Support for a 3.5 inch half-height disk drive that pokes forward through an analyzer's steel face. 300 a year.

Coordinates: rear of the face y = 0, back positive; underside of the drive z = 0; drive centre x = 0.

- Drive: 650 g, 101.6 mm wide, reaching from 51 mm in front of the datum to y 95. Centre of mass about y 22.
- M3 threads in its underside at x ±47, y 17 and 87.
- The face is 2 mm thick, with 3.4 mm holes at x ±40, z -16. Screws go in from the front; nobody can hold a nut behind.
- The drive is mounted first, and the pair goes in from behind.
- A nut on the face near x -48 reaches up to z -24.9.
- 10 g transport bumps. Dry interior.

The drive's threads are underneath and the fixing holes are just below its front, so a single-bend angle carries it: 104 mm wide, 92 mm deep, with a 24 mm leg. The leg stops 0.9 mm above the nut on the face.

At 10 g the drive weighs 64 N. With its centre of mass 22 mm behind the face that is 1400 N mm on a modulus of 69 mm³, or 20 MPa in 2 mm DC01. The sheet is laser-cut, bent and zinc-plated.

Because the screws come from the front with no hand behind, the leg has two 4.2 mm holes for clinched M3 nuts. The drive's own four holes are 3.4 mm clearance, so the drive can be squared to the shelf before its screws are tightened. The 3.4 mm holes in the face then give the pair 0.2 mm each way to line up with the opening. The shelf reaches 5 mm past the rear pair, which keeps 3.3 mm of steel beyond the holes.

The part in CadQuery (millimetres):

```python
"""Drive shelf."""

import cadquery as cq

CLEAR = {2.5: 2.9, 3: 3.4, 4: 4.5, 5: 5.5, 6: 6.6}  # ISO 273 clearance holes
CLINCH = {4: (7.9, 2, 5.4), 3: (6.3, 1.5, 4.2)}  # self-clinching nuts: body, its height, hole


def corners(a, b):
    return [(-a, -b), (a, -b), (a, b), (-a, b)]


SHEET = 2  # chassis sheet
SHELF_HOLES = [(-40, -16), (40, -16)]
DISK_HOLES = [(x, 52 + y) for x, y in corners(47, 35)]  # 94 x 70, as under a 3.5 inch drive

# Sheet, bent to an inside radius of one thickness
shelf = (
    cq.Workplane("YZ")
    .moveTo(0, -24)
    .lineTo(0, -2 * SHEET)
    .tangentArcPoint((2 * SHEET, 0), relative=False)
    .lineTo(92, 0)
    .lineTo(92, -SHEET)
    .lineTo(2 * SHEET, -SHEET)
    .tangentArcPoint((SHEET, -2 * SHEET), relative=False)
    .lineTo(SHEET, -24)
    .close()
    .extrude(52, both=True)
)

shelf = (
    shelf.copyWorkplane(cq.Workplane("XZ"))
    .pushPoints(SHELF_HOLES)
    .hole(CLINCH[3][2], SHEET)
    .copyWorkplane(cq.Workplane("XY"))
    .pushPoints(DISK_HOLES)
    .hole(CLEAR[3], SHEET)
)

result = shelf
```
